This shaft carries one propeller of a small drone and the gear that drives it. Heights run up from the gear's lower face (mm).
- Gear: nylon, hub 0 to 2.9, bore 1.56. It is pushed on from the propeller's end.
- Two bronze bushes, bore 1.5, at 3.1 to 5.1 and 24.1 to 26.1. The gear's hub takes the lift against the lower one.
- Propeller: hub starts at 26.3 and needs a stop at 27.8. It grips from 31.2 to 32.8 in a bore of 1.16 with a flat 0.38 from the axis.
- Below, the housing's outer face lies at −2.5, with a 2.4 hole. An anvil there backs the shaft while the propeller is pressed on with about 30 N.
- Up to 2.5 mN m, 0.4 N of lift and 12,500 rpm.
- 800,000 a year.

The lift has to pass from propeller to gear, so the shaft needs a shoulder under the gear. Turning it from bar would waste most of the metal. I head it from wire: a 2.5 mm collar is upset and the 1.2 mm tip is extruded.

The gear's seat stays at the wire's 1.6 mm for 2.5 mm and is knurled to grip the nylon. The shaft is then hardened, and ground above the seat to 1.46 mm, which leaves 0.04 mm in the bushes. The thicker seat keeps the knurl clear of the grinding wheel.

A shoulder at 27.8 stops the propeller. The 5 mm tip has a flat 0.4 mm from the axis over its last 4.4 mm, so a flat and not friction drives the blades. Taken as a 1.0 mm round, it sees 16 × 2.5 / (π × 1³) = 13 MPa in torsion. The tail runs down to −2.5, flush with the housing, where the anvil meets it.

The model, in CadQuery:

```python
"""Rotor shaft. Knurled above its collar for the gear, with a flat on its smooth tip for the propeller."""

import cadquery as cq

SKIN_ROWS = [
    (17.7, 17.7, 0, 4, 3, 8.6, 15, 0.8, 6, 1.2),
    (19.5, 15.9, 4, 4, 3, 8.6, 13, 0.8, 6, 1.2),
    (22.5, 14.2, 12, 4.2, 3, 8.6, 9, 0.9, 6, 1.2),
    (26, 12.8, 20, 4.4, 3.1, 8.5, 6.5, 1.1, 6, 1.2),
    (31, 11.1, 27.5, 4.5, 3.2, 7.8, 5, 1, 6, 1.3),
    (36.5, 9.8, 34.5, 4.4, 3.2, 7, 4, 0.8, 6, 1.6),
    (42, 8.6, 41, 4.2, 3.1, 6.2, 3.2, 0.6, 5.4, 1.7),
    (47.5, 7.7, 47, 3.9, 3, 5.4, 2.7, 0.5, 4.7, 1.4),
    (53, 6.9, 53, 3.7, 2.9, 4.9, 2.4, 0.4, 4.6, 1.2),
    (57.5, 6.6, 57.5, 3.6, 2.8, 4.7, 2.2, 0.3, 4.6, 1.2),
    (61.5, 7.1, 61.5, 3.5, 2.8, 4.6, 2.8, 0.3, 5.2, 1.6),
    (64, 8.2, 64, 3.4, 2.6, 6.6, 4.6, 2.8, 9, 3),
    (68, 10, 68, 3.3, 2.3, 7.7, 6.8, 4, 16.2, 4.1),
    (73, 12.2, 73, 3.4, 2, 7.9, 9.3, 4.1, 16.2, 4.4),
    (77, 13.3, 76, 3.6, 1.7, 7.9, 11, 4, 16.2, 4),
    (81.5, 13.6, 78, 3.6, 1.6, 7.9, 11.9, 4, 16.2, 3.4),
    (86, 12.1, 79, 3.6, 1.6, 7.9, 11.8, 4, 16.2, 2.4),
    (89.8, 9.2, 79.8, 3.6, 1.6, 7.9, 11.4, 4, 16.2, 1.3),
    (92.2, 5.6, 80.3, 3.6, 1.6, 7.9, 11, 4, 16.2, 0.6),
    (93.2, 2.4, 80.6, 3.6, 1.6, 7.9, 10.7, 4, 16.2, 0.3),
    (93.2, 0, 80.8, 3.6, 1.6, 7.9, 10.3, 4, 16.2, 0.3),
]
POD_BOTTOM = -SKIN_ROWS[-1][8]
POD_FOOT_H = 0.4
MOTOR_FACE = -11
GEAR_HUB_L = 2.9
BUSH_BORE = 1.5
TOWER_TOP = 12
RUN = 0.04
END_PLAY = 0.4  # of the rotor
SHAFT_D, SHAFT_TIP_D, SHAFT_TIP_L, SHAFT_HEAD_D, SHAFT_HEAD_H = BUSH_BORE - RUN, 1.2, 5, 2.5, 0.5
GEAR_SEAT_D, GEAR_SEAT_L = 1.6, GEAR_HUB_L - 0.4  # as the wire is drawn, so that grinding spares its knurl
GEAR_Z = MOTOR_FACE - END_PLAY / 2 - GEAR_HUB_L
SHAFT_TAIL = GEAR_Z - POD_BOTTOM + POD_FOOT_H  # flush with the pod's foot, so that an anvil or a table's edge backs the shaft while a propeller is pressed on
TIP_FLAT, TIP_FLAT_L = 0.4, 4.4  # from the axis, and its length; it drives the propeller
HUB_STEP = 1.5
PROP_Z = TOWER_TOP + END_PLAY / 2
SHAFT_L = PROP_Z + HUB_STEP + SHAFT_TIP_L - GEAR_Z


def shaft_profile(ground=True):
    """Radius and height, from the tail to the tip; the gear sits on the collar at 0."""
    seat, tip, step = GEAR_SEAT_D / 2, SHAFT_TIP_D / 2, SHAFT_L - SHAFT_TIP_L
    journal = [(seat, GEAR_SEAT_L), (SHAFT_D / 2, GEAR_SEAT_L + 0.1), (SHAFT_D / 2, step - 0.3)] if ground else [(seat, step - 0.3)]
    return [(0, -SHAFT_TAIL), (seat - 0.2, -SHAFT_TAIL), (seat, 0.2 - SHAFT_TAIL), (seat, -SHAFT_HEAD_H),
            (SHAFT_HEAD_D / 2 - 0.2, -SHAFT_HEAD_H), (SHAFT_HEAD_D / 2, 0.2 - SHAFT_HEAD_H), (SHAFT_HEAD_D / 2, 0), (seat, 0),
            *journal, (tip, step), (tip, SHAFT_L - 0.3), (tip - 0.2, SHAFT_L), (0, SHAFT_L)]


flat = (
    cq.Workplane("XY", origin=(TIP_FLAT + 0.5, 0, SHAFT_L - TIP_FLAT_L))
    .rect(1, 2)
    .extrude(TIP_FLAT_L)
)
shaft = (
    cq.Workplane("XZ")
    .polyline(shaft_profile())
    .close()
    .revolve(360, (0, 0), (0, 1))
    .cut(flat)
)

result = shaft
```
